- Passes 78.5 kN from the upper die of a hydraulic crimper to the cross pin that closes its fork. The user drops it in from above.
- Heights are from the die's back, which is 10 wide and flat over a length of 31.
- Pin: Ø14.85, lying along the die's length. Its underside is at 15.1 with the tool closed and empty. Block and die must be able to rise 12 before they meet it.
- The pin would yield if loaded evenly, so the middle 18 mm of its length must stay free of load.
- Fork: cheeks 29 apart, with facing grooves 34.6 across and 10.4 wide that guide block and die alike.
- Dirt and rain; handled with gloves.
- 5,000 a year.

With 15.1 mm under the pin and 12 mm of lift, only 3 mm of steel can lie below it. So the block wraps round the pin instead, with a saddle 6 mm deep over a 3 mm floor.

Each of its two saddles is Ø15.3 for the Ø14.85 pin. Over the middle 18 mm it is 0.5 mm deeper, and beyond 14.5 mm from the centre it flares. The pin therefore touches two strips, each 5.5 mm long, right above the die's flat back. Over their projected area the pressure is 78,500/(11 × 14.85) = 480 MPa.

The main part, 28.6 x 21 mm, fits between the cheeks. Tongues 34 mm across and 10 mm wide run in the grooves, and the flare keeps load off them. Their roots have 0.5 mm fillets and their outer edges, top and bottom, 1 mm chamfers for dropping in.

A block 9 mm high, with one saddle open above, would also drop in upside down. The die's back would then sit in the saddle, touching it 5 mm either side of the middle, and the pin would still go in and press on the flat base. Even if all 34 mm of the 3 mm floor shared the load, it would bend at (78,500 × 10/4)/(34 × 3²/6) = 3,800 MPa, about twice what steel of 52 HRC bears, and break in the user's hands. Marks would only warn: the grooves are alike both ways up and cannot keep a turned block out.

So the block is a closed eye, 34 mm high, with the same floor and saddle at both ends: either way up is right. With the tool closed and empty, the pin's top is at 15.1 + 14.85 = 29.95 mm and the upper saddle at 34 - 3 = 31 mm, which leaves the pin 1 mm to spare as it goes in. Between the saddles the eye is 17 mm wide, and its 2 mm walls carry no load. If the block is set crosswise, they keep the pin out. The eye weighs 70 g where the open block would weigh 22 g, and at full lift it stands out of the top of the fork.

Investment casting forms eye, saddles and tongues together. The 42CrMo4 is hardened to 52 HRC, both ends are ground flat, and phosphate protects it.

The model, in build123d:

```python
"""Thrust block."""

from build123d import *

LEAD = 0.5
DIE_W = 34
DIE_T = 10
BLOCK_W, BLOCK_H, BLOCK_T, BLOCK_CHAMFER = 28.6, 17, 21, 1  # height of one half; the other mirrors it, so that either way up is right
EYE_W, EYE_H, EYE_R = 17, 16, 0.8  # between the saddles; room for the pin as the block rises
SADDLE_D, SADDLE_DEEP = 15.3, 14  # depth from the middle of the eye
SADDLE_SPAN, SADDLE_EASE = 18, 0.5  # the middle is eased, so that the pin is loaded next to the cheeks
SADDLE_L = 29  # beyond it the saddle flares, so that the pin presses only where the die backs the block
UP = (Align.CENTER, Align.CENTER, Align.MIN)

with BuildPart() as block:
    Box(BLOCK_W, BLOCK_T, BLOCK_H, align=UP)
    Box(DIE_W, DIE_T, BLOCK_H, align=UP)  # tongues
    fillet(block.edges().filter_by(Axis.Z).sort_by_distance((0, 0, 0))[:4], LEAD)
    chamfer(block.edges().filter_by(Axis.Y).group_by(Axis.Z)[0].sort_by_distance((0, 0, 0))[-2:], BLOCK_CHAMFER)
    for deep, length in ((SADDLE_DEEP, 2 * DIE_W), (SADDLE_DEEP + SADDLE_EASE, SADDLE_SPAN)):
        with Locations(Pos(Z=BLOCK_H - deep + SADDLE_D / 2) * Rot(Y=90)):
            Cylinder(SADDLE_D / 2, length, mode=Mode.SUBTRACT)
    with Locations(*[Pos(side * SADDLE_L / 2, 0, BLOCK_H - SADDLE_DEEP + SADDLE_D / 2) * Rot(Y=side * 90) for side in (1, -1)]):
        Cone(SADDLE_D / 2, SADDLE_D / 2 + SADDLE_EASE, (DIE_W - SADDLE_L) / 2, align=UP, mode=Mode.SUBTRACT)
    with BuildSketch(Plane.YZ), Locations((0, BLOCK_H)):  # eye
        RectangleRounded(EYE_W, EYE_H, EYE_R)
    extrude(amount=DIE_W, both=True, mode=Mode.SUBTRACT)
    mirror(about=Plane.XY.offset(BLOCK_H))

result = block.part
```
